Forty times a year we need the link between a tilting camera housing and its fixed strut. With the pivot as datum, the housing's flat floor is 15.5 mm above; it is 35 mm wide and runs from 18 mm ahead to 12 mm behind. It has two M3 threads, one 9 mm to the left and 5.75 mm behind, the other 9 mm to the right and 7 mm ahead. The strut lies flat against one side, clamped by an M4 screw with 9 mm washers, and friction there holds the angle. A 2 mm dowel stands 2 mm out of the strut, 6.25 mm below the pivot, and must stop the tilt at 15° up and 60° down. The lens tip, 38 mm above the pivot and 29 mm ahead, may be knocked sideways with 10 N.

One piece of 1.5 mm stainless sheet does this. It is laser-cut and bent, and its bare faces serve as friction faces, so only the strut has paint to wear off.

The upright web ends below in a lug of 7 mm radius round the pivot. The sideways knock gives 10 × 34 = 340 N·mm where the lug is about 11.5 mm wide, which is 79 MPa, or about 100 with the twist; 304 yields above 200.

Two tabs 9.5 mm wide bend to opposite sides, so the housing is supported on both. They are staggered because both come from the same edge of the flat blank, and 3.25 mm is left between them.

The notch in the lug is the path the dowel sweeps over 75°, so its two flanks are the stops. It goes in to 4.2 mm from the pivot, 1 mm deeper than the dowel reaches. The dowel therefore meets only the flanks.

CAD program (build123d, mm):

```python
"""Head bracket. About the pivot, which is x. Two staggered tabs, bent to opposite sides, carry the housing."""

import math
from build123d import *

M4_CLEAR = 4.5
M3_CLEAR = 3.4
WEB_T, WEB_BEND_R, WEB_SPAN, WEB_Y, LUG_R, LUG_BLEND = 1.5, 1.5, (-17, 10.5), (4, 12), 7, 2
TAB_W, TAB_L, TAB_HOLE_X, TAB_CORNER_R = 9.5, 13.5, 9, 2
TABS = ((-1, 5.75), (1, -7))  # side, and place behind the pivot
TILT_UP, TILT_DOWN = 15, 60  # from level
STOP_D = 2
NOTCH_R, NOTCH_CORNER_R = 4.2, 0.4  # the dowel runs in a notch of the lug
HOUSING_FLOOR_Y = 15.5


def angle_section(t, r, leg, foot):
    """A bent angle with its outer corner at the origin, the leg along +y and the foot along +x."""
    with BuildSketch() as section:
        Polygon((0, 0), (foot, 0), (foot, t), (t, t), (t, leg), (0, leg), align=None)
        fillet([v for v in section.vertices() if (round(v.X, 3), round(v.Y, 3)) == (t, t)], r)
        fillet([v for v in section.vertices() if (round(v.X, 3), round(v.Y, 3)) == (0, 0)], r + t)
    return section.sketch


def notch_outline():
    """What the stop dowel sweeps in the lug, open at the rim."""
    ends = [Rot(0, 0, -tilt) * Pos(side * STOP_D / 2, 0) for tilt, side in ((TILT_DOWN, -1), (-TILT_UP, 1))]
    near, far = ([(end * Pos(0, -reach)).position for end in ends] for reach in (0, 2 * LUG_R))
    with BuildSketch() as outline:
        Polygon(*near[::-1], *far, align=None)
        Circle(NOTCH_R, mode=Mode.SUBTRACT)
        fillet(outline.vertices().sort_by_distance((0, 0))[:2], NOTCH_CORNER_R)
    return outline.sketch


def web_outline():
    """The head bracket's web about the pivot: x backward, y up."""
    notch = notch_outline()
    with BuildSketch() as outline:
        with Locations((sum(WEB_SPAN) / 2, sum(WEB_Y) / 2)):
            Rectangle(WEB_SPAN[1] - WEB_SPAN[0], WEB_Y[1] - WEB_Y[0])
        fillet(outline.vertices(), 0.6)
        Circle(LUG_R)
        fillet([v for v in outline.vertices() if abs(math.hypot(v.X, v.Y) - LUG_R) < 0.01 and abs(v.Y - WEB_Y[0]) < 0.01], LUG_BLEND)
        add(notch, mode=Mode.SUBTRACT)
        fillet([v for v in outline.vertices() if abs(math.hypot(v.X, v.Y) - LUG_R) < 0.01 and v.Y < 0 and notch.distance_to(v) < 0.01], NOTCH_CORNER_R)
        Circle(M4_CLEAR / 2, mode=Mode.SUBTRACT)
    return outline.sketch


web = Plane.ZY * web_outline()
section = angle_section(WEB_T, WEB_BEND_R, HOUSING_FLOOR_Y - WEB_Y[0] - 1, TAB_L + WEB_T / 2)
tabs = [Plane((-side * WEB_T / 2, HOUSING_FLOOR_Y, z), x_dir=(side, 0, 0), z_dir=(0, 0, -side)) * section for side, z in TABS]
with BuildPart() as bracket:
    extrude(web, amount=WEB_T / 2, both=True)
    for tab in tabs:
        extrude(tab, amount=TAB_W / 2, both=True)
    fillet([e for e in bracket.edges().filter_by(Axis.Y) if abs(e.center().X) > TAB_L - 0.01], TAB_CORNER_R)
    with Locations([Pos(side * TAB_HOLE_X, HOUSING_FLOOR_Y, z) * Rot(-90, 0, 0) for side, z in TABS]):
        Hole(M3_CLEAR / 2, WEB_T)

result = bracket.part
```
